- Upright panel for the electrics in a palletizer's cabinet, about 16 kg of units; 300 a year.
- Datum: x back from the post's rear face, z up from the deck, y inward from the panel's front.
- Deck: M8 screws at x = 160, 350 and 540, y = 24. Post: M6 at z = 280 and 600, y = 24; its face is flat to y = 46.
- The post's sole plate lies in the corner, 91 mm long and 16 mm high, with screw heads to 28 mm.
- Units, as middle (x, z) and screw pattern: controller (340, 175), 356 x 200, M6; drive supply (215, 430), 300 x 140, M5; chopper (480, 362), 170 x 56, M4; logic supply (480, 478), 175 x 70, M4; rail (280, 590), 476 apart, M5. Earth stud M5 at (555, 590).
- Room: 589 mm long, 700 mm high.
- Moved by truck, with jolts.

The units set the face: 585 x 660 mm holds them all and stays inside the cabinet. It must stand up to transport jolts with 16 kg on it, so it is held along two edges, on the deck and on the post.

Both edges are bent back into 40 mm lips. They stiffen the sheet and take the screws, 24 mm from the face, where a washer clears the bend. The lower corner is cut away, 110 mm long and 30 mm high, to pass over the sole plate and its screw heads.

DC01 sheet of 2.66 mm bends cleanly. It is too thin to tap, since an M6 would get under three turns, so the unit holes are sized for pressed-in nuts. Fixing holes to deck and post are oversize, 11 and 8 mm, to take up errors of bending and welding.

Laser cutting puts every hole in place in one setting. Zinc plating protects the sheet and still conducts at the earth stud.

The model, in CadQuery:

```python
"""Mounting plate. Stands on the deck and is tied to the post; its near face is y = 0."""

import cadquery as cq

SKIRT_R = 3
LOOSE_HOLE = {5: 6.5, 6: 8, 8: 11}  # these take up the error of bent and welded parts
CLINCH = {4: (5.4, 7.9, 2), 5: (6.4, 8.7, 2), 6: (8.7, 11, 4)}  # self-clinching nuts: hole, body, height
PLATE_T = 2.66
PLATE_L = 585
PLATE_H = 660
PLATE_LIP = 40
PLATE_STEP = (110, 30)
PLATE_FEET, PLATE_TIES, PLATE_SCREW_Y = (160, 350, 540), (280, 600), 24
CONTROLLER = dict(at=(340, 175), size=(330, 250, 150), ears=(356, 200), screw=6)
DRIVE_SUPPLY = dict(at=(215, 430), size=(280, 178, 64), ears=(300, 140), screw=5)
CHOPPER = dict(at=(480, 362), size=(150, 76, 45), ears=(170, 56), screw=4)
LOGIC_SUPPLY = dict(at=(480, 478), size=(159, 97, 30), ears=(175, 70), screw=4)
RAIL_AT = (280, 590)
RAIL_PITCH = 476
EARTH_AT = (555, 590)
EARTH_STUD = 5


def bent_section(plane, across, up):
    """The section of sheet bent along its outside, with the bend's outer corner at the plane's origin."""
    t, outside = PLATE_T, PLATE_T + SKIRT_R
    return (
        plane.moveTo(across, 0)
        .lineTo(across, t)
        .lineTo(outside, t)
        .tangentArcPoint((t, outside), relative=False)
        .lineTo(t, up)
        .lineTo(0, up)
        .lineTo(0, outside)
        .tangentArcPoint((outside, 0), relative=False)
        .close()
    )


def ear_spots(unit):
    return [(i * unit["ears"][0] / 2, j * unit["ears"][1] / 2) for i in (-1, 1) for j in (-1, 1)]


def on_plate(d, spots):
    """Holes through the mounting plate at (x, z) on its near face."""
    return cq.Workplane("XZ").pushPoints(spots).circle(d / 2).extrude(-PLATE_T)


def plate_nuts():
    units = [
        (u["screw"], [(u["at"][0] + x, u["at"][1] + z) for x, z in ear_spots(u)])
        for u in (CONTROLLER, DRIVE_SUPPLY, LOGIC_SUPPLY, CHOPPER)
    ]
    return units + [(5, [(RAIL_AT[0] + side * RAIL_PITCH / 2, RAIL_AT[1]) for side in (-1, 1)])]


bend, (step_x, step_z) = PLATE_T + SKIRT_R, PLATE_STEP

plate = (
    cq.Workplane("XZ")
    .polyline([
        (bend + 6, step_z),
        (step_x, step_z),
        (step_x, bend + 6),
        (PLATE_L, bend + 6),
        (PLATE_L, PLATE_H),
        (bend + 6, PLATE_H),
    ])
    .close()
    .extrude(-PLATE_T)
    .edges("|Y and >X and >Z")
    .fillet(10)
)
foot = bent_section(cq.Workplane("YZ").workplane(offset=step_x), PLATE_LIP, bend + 6).extrude(PLATE_L - step_x)
side_lip = bent_section(cq.Workplane("XY").workplane(offset=step_z), bend + 6, PLATE_LIP).extrude(PLATE_H - step_z)
plate = plate.union(foot).union(side_lip)

plate = plate.cut(
    cq.Workplane("XY")
    .pushPoints([(x, PLATE_SCREW_Y) for x in PLATE_FEET])
    .circle(LOOSE_HOLE[8] / 2)
    .extrude(PLATE_T)
)
plate = plate.cut(
    cq.Workplane("YZ")
    .pushPoints([(PLATE_SCREW_Y, z) for z in PLATE_TIES])
    .circle(LOOSE_HOLE[6] / 2)
    .extrude(PLATE_T)
)
plate = plate.cut(on_plate(EARTH_STUD, [EARTH_AT]))
for m, spots in plate_nuts():
    plate = plate.cut(on_plate(CLINCH[m][0], spots))

result = plate
```
